- This part closes the back of a stackable module's case and clamps its circuit board. Indoors; 1,000 a year.
- Datum: x from the middle, y up from the foot, z forward from the seam; mm.
- Outline at the seam: 78 wide, 56.5 high, with a step 65 wide and 10.2 high on top. Back at z −6.7, step's back at z −4.6. A recess underneath takes an equal step, the host robot's or another module's, which bears the overhang of the gripper hand on the case's front.
- The front half's lip, 0.9 thick, lies 1.2 inside the outline and reaches z −1.2.
- Board: rear side at z 1.1, parts on it up to 4.8 high. It rests on the front half at x ±29.5, y 18.5 and 49, and at (−12, 18.5) and (12, 49).
- ST2.2 × 8 screws at the first four places need 5 mm of thread beyond the 1.6 board. Heads: 4.2 wide, sunk.
- USB-A socket 13.1 × 5.7 through the step, plug 12 × 4.5 through the recess's roof, both at x 0, z 0.35.
- Lead plate's neck, 13 × 8.6, through the +x wall at y 28, z −0.2.

Clamping the board decides the inside. Four bosses and two cross-ribbed posts reach past the seam to z 1.1 and press the board onto its supports. The shell's outer edge and the edges of the recess's roof and side walls are all set back 0.2 mm, so that the halves close on the board and not on each other; this leaves a fine line round the case. If the roof and side walls reached z 0, the front half's would meet them with no gap, and a board of 1.5 mm instead of 1.6 would lie 0.1 mm loose.

- Each screw boss is a well 4.8 mm wide with a 1.4 mm floor. An 8 mm screw then has 8 − 1.4 − 1.6 = 5 mm left for its thread, and its head lies deep inside.
- The rebate for the lip has 0.15 mm of play on its outer side.
- The back wall is 2.1 mm thick, which leaves 0.9 mm behind the tallest parts on the board.
- Four crush ribs on the recess's rear wall take up its 0.2 mm of play.

It is moulded in ABS. Wells and bosses lie along the pull, and the notches for socket, plug and lead plate open on the seam, so there are no slides.

The model, in CadQuery:

```python
"""Rear shell."""

import math

import cadquery as cq

CASE_W, CASE_H = 78, 56.5
REAR_D = 6.7  # depth of the shell
REAR_R = 4  # upright corners
EDGE_R = 0.8
STEP_W, STEP_H = 65, 10.2
STEP_REAR_D = 4.6
STEP_REAR_R = 1
STEP_EDGE_R, STEP_ROOT_R = 0.6, 0.4
SEAT_PLAY, SEAT_WALL, SEAT_R = 0.2, 1.1, 1  # the recess underneath takes the step of the host or of another module
SEAT_RIBS, SEAT_RIB_W, SEAT_RIB_SLOPE = (-25, -9, 9, 25), 1.6, 20  # crush ribs take up that play at front and rear
WALL, DRAFT, PIN_DRAFT = 2.1, 1, 0.6
ROOT_R, LEAD_IN = 0.5, 0.3  # inside corners and the mouths of holes
LIP_T, LIP_H, LIP_PLAY = 0.9, 1.2, 0.15  # lap joint
REVEAL = 0.2  # all edges at the seam are set back by this, the recess's too: the shells close on the board, and leave a line
WINDOW_W, WINDOW_T, WINDOW_DEEP = 16, 7.5, 1.3  # round the socket's mouth
USB_COLLAR_T, USB_COLLAR_PLAY = 0.7, 0.1  # the shells close round the socket under its window, and round the plug
CASE_SCREWS = [(x, y) for x in (-29.5, 29.5) for y in (18.5, 49)]
WELL_D, WELL_WALL, WELL_FLOOR, WELL_HOLE = 4.8, 1.3, 1.4, 2.5  # wells for their heads
PEGS = [(-12, 18.5), (12, 49)]  # locate and prop the board
POST_RIB_L = 4
POST_RIB_T = 1
CASE_TOP = CASE_H + STEP_H
SEAT_H = STEP_H + SEAT_PLAY
LIP_ROOM = LIP_H + 2 * LIP_PLAY
PLATE_Y = 28
LEAD_HOLE_Z = -0.2
NECK_H = 13
NECK_W = 8.6
NECK_PLAY = 0.2
BOARD_T = 1.6
BOARD_Z = 2.7  # its underside
USB_Z = 0.35
SOCKET_W = 13.1
SOCKET_T = 5.7
PLUG_W = 12
PLUG_T = 4.5
BOARD_TOP = BOARD_Z - BOARD_T


def case_block(width, low, high, depth, corner_r, edge_r=0.0, draft=DRAFT):
    """A drafted block from the seam to z = -depth, round at its upright corners and along its top and foot."""
    block = (
        cq.Workplane("XY", origin=(0, (low + high) / 2, 0))
        .rect(width, high - low)
        .extrude(depth, taper=draft)
    )
    if corner_r:
        block = block.faces(">Z").edges("|Y").fillet(corner_r)
    if edge_r:
        block = block.faces("<Y or >Y").edges("not <Z").fillet(edge_r)
    return block.mirror("XY")


def seam_outline(inset):
    """The case's outline at the seam, with the step on top."""
    body, step = CASE_W / 2 - inset, STEP_W / 2 - inset
    half = [(body, inset), (body, CASE_H - inset), (step, CASE_H - inset), (step, CASE_TOP - inset)]
    return cq.Workplane("XY").polyline(half + [(-x, y) for x, y in reversed(half)]).close()


def shell_skin():
    """One half of the case as a solid."""
    skin = case_block(CASE_W, 0, CASE_H, REAR_D, REAR_R, EDGE_R).union(
        case_block(STEP_W, CASE_H - WALL, CASE_TOP, STEP_REAR_D, STEP_REAR_R, STEP_EDGE_R)
    )
    shoulder = cq.selectors.BoxSelector(
        (-STEP_W / 2, CASE_H - EDGE_R, -STEP_REAR_D - 0.01),
        (STEP_W / 2, CASE_H + EDGE_R, -0.01),
    )
    return skin.edges(shoulder).fillet(STEP_ROOT_R)


def shell_room():
    """The room inside one half, which lies over the recess and under the socket's collar."""
    return (
        case_block(CASE_W - 2 * WALL, WALL, CASE_H - WALL, REAR_D - WALL, REAR_R - WALL, ROOT_R)
        .union(case_block(STEP_W - 2 * WALL, CASE_H - 2 * WALL, CASE_TOP - WALL, STEP_REAR_D - WALL,
                          max(STEP_REAR_R - WALL, 1.5 * ROOT_R), ROOT_R))
        .cut(case_block(STEP_W + 2 * (SEAT_PLAY + SEAT_WALL), -WALL, SEAT_H + SEAT_WALL, REAR_D, 0, draft=-PIN_DRAFT))
        .cut(case_block(WINDOW_W + WALL, CASE_TOP - WALL - USB_COLLAR_T, CASE_TOP, REAR_D, 0, draft=-PIN_DRAFT))
    )


def shell_openings():
    """The recess, and the notches that open on the seam: socket, plug and lead plate."""
    notches = [  # middle, size, and how far each reaches from the seam
        ((0, CASE_TOP), (WINDOW_W, 2 * WINDOW_DEEP), WINDOW_T / 2 - USB_Z),
        ((0, CASE_H + STEP_H / 2 - WALL), (SOCKET_W + 2 * USB_COLLAR_PLAY, STEP_H + WALL), SOCKET_T / 2 + USB_COLLAR_PLAY - USB_Z),
        ((0, SEAT_H + WALL / 2), (PLUG_W + 2 * USB_COLLAR_PLAY, 2 * WALL), PLUG_T / 2 + USB_COLLAR_PLAY - USB_Z),
        ((CASE_W / 2 - WALL, PLATE_Y), (3 * WALL, NECK_H + 2 * NECK_PLAY), NECK_W / 2 + NECK_PLAY - LEAD_HOLE_Z)]
    openings = case_block(STEP_W + 2 * SEAT_PLAY, -WALL, SEAT_H, STEP_REAR_D + SEAT_PLAY, SEAT_R, draft=PIN_DRAFT)
    for middle, size, reach in notches:
        notch = cq.Workplane("XY").center(*middle).rect(*size).extrude(reach, taper=DRAFT)
        openings = openings.union(notch.mirror("XY"))
    return openings


def seat_ribs():
    """They bear on the host's step over its whole height and carry the hand's overhang; their ends lead it in. The plug's latch holds the case down."""
    return (
        cq.Workplane("XY", origin=(0, 0, -STEP_REAR_D - SEAT_PLAY))
        .pushPoints([(x, LEAD_IN) for x in SEAT_RIBS])
        .rect(SEAT_RIB_W, SEAT_H + LEAD_IN, centered=(True, False))
        .extrude(SEAT_PLAY, taper=90 - SEAT_RIB_SLOPE)
    )


def bosses():
    """Bosses that press the board on its posts."""
    height = REAR_D - WALL + BOARD_TOP
    spread = height * math.tan(math.radians(DRAFT))
    top_r = WELL_D / 2 + WELL_WALL
    boss = cq.Solid.makeCone(top_r + spread, top_r, height)
    floor = cq.Workplane("XY", origin=(0, 0, WALL - REAR_D))
    posts = floor.pushPoints(CASE_SCREWS).eachpoint(lambda loc: boss.moved(loc), combine=True)
    for length, width in ((POST_RIB_L, POST_RIB_T), (POST_RIB_T, POST_RIB_L)):
        posts = posts.union(
            cq.Workplane("XY", origin=(0, 0, WALL - REAR_D))
            .pushPoints(PEGS)
            .rect(length + 2 * spread, width + 2 * spread)
            .extrude(height, taper=DRAFT)
        )
    return posts


def screw_wells():
    """Wells for the case screws, from the rear."""
    depth = REAR_D + BOARD_TOP - WELL_FLOOR
    well = cq.Solid.makeCone(WELL_D / 2 + depth * math.tan(math.radians(DRAFT)), WELL_D / 2, depth)
    wells = (
        cq.Workplane("XY", origin=(0, 0, -REAR_D))
        .pushPoints(CASE_SCREWS)
        .eachpoint(lambda loc: well.moved(loc), combine=True)
    )
    holes = (
        cq.Workplane("XY", origin=(0, 0, BOARD_TOP - WELL_FLOOR))
        .pushPoints(CASE_SCREWS)
        .circle(WELL_HOLE / 2)
        .extrude(WELL_FLOOR)
    )
    return wells.union(holes)


lip_groove = seam_outline(WALL - LIP_T - LIP_PLAY).extrude(-LIP_ROOM).cut(
    seam_outline(WALL + 2 * LIP_PLAY).extrude(-LIP_ROOM)
)
# the lip's room takes in the whole collar
collar_room = cq.Workplane("XY", origin=(0, CASE_TOP - WALL, -LIP_ROOM)).box(
    2 * WINDOW_W, 2 * LIP_T, LIP_ROOM, centered=(True, True, False)
)

shell = (
    shell_skin()
    .cut(shell_room())
    .cut(lip_groove)
    .cut(collar_room)
    .cut(seam_outline(-WALL).extrude(-REVEAL))  # before the bosses, which pass the seam
    .cut(shell_openings())
    .union(seat_ribs())
    .union(bosses())
)

# the rounds in which the bosses meet the shell's floor
shell = (
    shell.edges("%CIRCLE")
    .filter(lambda e: abs(e.Center().z - (WALL - REAR_D)) < 0.01 and e.radius() > WELL_D / 2)
    .fillet(ROOT_R)
)

result = shell.cut(screw_wells())
```
